A hoe blade hangs on an upright shaft, and a lever turns that shaft. This piece passes the torque from lever to shaft.

The shaft is 19.97 mm in diameter near both bearings and 19.2 between, with a 6 mm cross hole for a pin. Two 6004 bearings sit on it, with 81 between the facing sides of their inner rings. Measured up from the lower ring, the cross hole is at 17, and the lever, 8 thick with a 30.2 hole, has its underside at 65. A bolt in the shaft's top squeezes the upper ring down, and the piece must carry that squeeze to the lower ring. The inner rings are 27 across; anything wider at the ends rubs on the seals.

The torque is 35 N·m, reversing up to eight times a second. Soil and water get at it. We build 320 a year.

The piece is both a spacer and a coupling, so it is a plain sleeve, 81 long, that fills the space between the rings. It is turned from bar in S355, which welds to the lever.

The outside is 30, to suit the lever's hole, and leaves a wall of 5 over the 20 bore. A 2 mm chamfer brings the ends down to 26, so they bear on the 27 inner rings and never touch the seals.

A 6 mm pin crosses sleeve and shaft, 17 from the lower end and clear of the lever's weld. At a radius of 10, 35 N·m puts 1.75 kN on each side of it. On 6 × 5 of wall that is 58 MPa.

Welding pulls the bore out of round, so it is reamed afterwards, and the cross hole is drilled then too. The fits are masked when the assembly is zinc plated, because 8 µm of zinc on the bore would take half of its 0.03 of play on the shaft.

The model, in CadQuery:

```python
"""Lever hub. Its ends bear on the inner rings only. z counts up from the soil, so the lower ring's upper face is at z = 298."""

import cadquery as cq

UNIT_Z = 397
PLATE_FOOT = 280
BLOCK_LIP = 6
BEARING_BORE = 20
BEARING_W = 12
BEARING_Z = (PLATE_FOOT + BLOCK_LIP, UNIT_Z - BLOCK_LIP - BEARING_W)
LEVER_HUB_D, LEVER_PIN_Z = 30, 315

r, bore, low, high = LEVER_HUB_D / 2, BEARING_BORE / 2, BEARING_Z[0] + BEARING_W, BEARING_Z[1]
hub = (
    cq.Workplane("XZ")
    .polyline([(bore + 0.5, low), (r - 2, low), (r, low + 2), (r, high - 2), (r - 2, high), (bore + 0.5, high), (bore, high - 0.5), (bore, low + 0.5)])
    .close()
    .revolve(360, (0, 0, 0), (0, 1, 0))
)
pin_hole = cq.Workplane("XZ", origin=(0, 0, LEVER_PIN_Z)).circle(6 / 2).extrude(LEVER_HUB_D, both=True)

result = hub.cut(pin_hole)
```
